- The fixed journal inside each small hinge of a robot gripper.
- An M3 screw passes through it and clamps it at 0.5 N m, between an 8 mm screw head and a flat seat of aluminium or stainless steel.
- A pressed-in acetal bush turns on it: 3 mm long, bore 4.91 to 4.93 mm as fitted. The bush must stay free however tight the screw is.
- Running play no more than 0.1 mm, or the fingertips wobble.
- Load up to 90 N across the hinge, swinging through 35° at most.
- No oiling; damp wiping.
- 9,000 a year, dropped in by hand from either end.

The screw's clamping force has to bypass the bush, so the sleeve is longer than it: 3.4 mm against 3, which leaves 0.2 mm at each end.

The outside is 4.85 mm to h8, so between 4.832 and 4.85. In the fitted bores that gives 0.06 to 0.10 mm of play, just inside the limit. It is the one size on the part worth gauging.

A 3.2 mm bore clears the screw. At 0.5 N m an M3 pulls about 830 N. The ends are the weakest place, where 0.2 mm chamfers leave 7.5 mm²: 830 / 7.5 = 111 MPa, which both the sleeve and an aluminium seat can bear.

Stainless 303 cuts freely, which counts at 9,000 a year, and needs no plating on the running face. Outside, seat and bore are turned in one chucking, so they run true. Both ends are chamfered alike, so the fitter can't put it in backwards.

The model, in OpenSCAD:

```openscad
// Pivot sleeve. Origin on the end that rests on the flat seat.

$fn = 96;

m3_clearance_hole = 3.2;
bush_length = 3;
side_play = 0.2;  // at each end of a bush
sleeve_d = 4.85;  // clamped by the pivot screw; it runs in the bush, whose bore closes when it is pressed in
sleeve_edge = 0.2;
sleeve_length = bush_length + 2 * side_play;
eps = 0.01;

module chamfered_cylinder(d, h, edge) {
    rotate_extrude()
        polygon([
            [0, 0],
            [d / 2 - edge, 0],
            [d / 2, edge],
            [d / 2, h - edge],
            [d / 2 - edge, h],
            [0, h]
        ]);
}

difference() {
    chamfered_cylinder(sleeve_d, sleeve_length, sleeve_edge);
    translate([0, 0, -eps])
        cylinder(d = m3_clearance_hole, h = sleeve_length + 2 * eps);
}
```
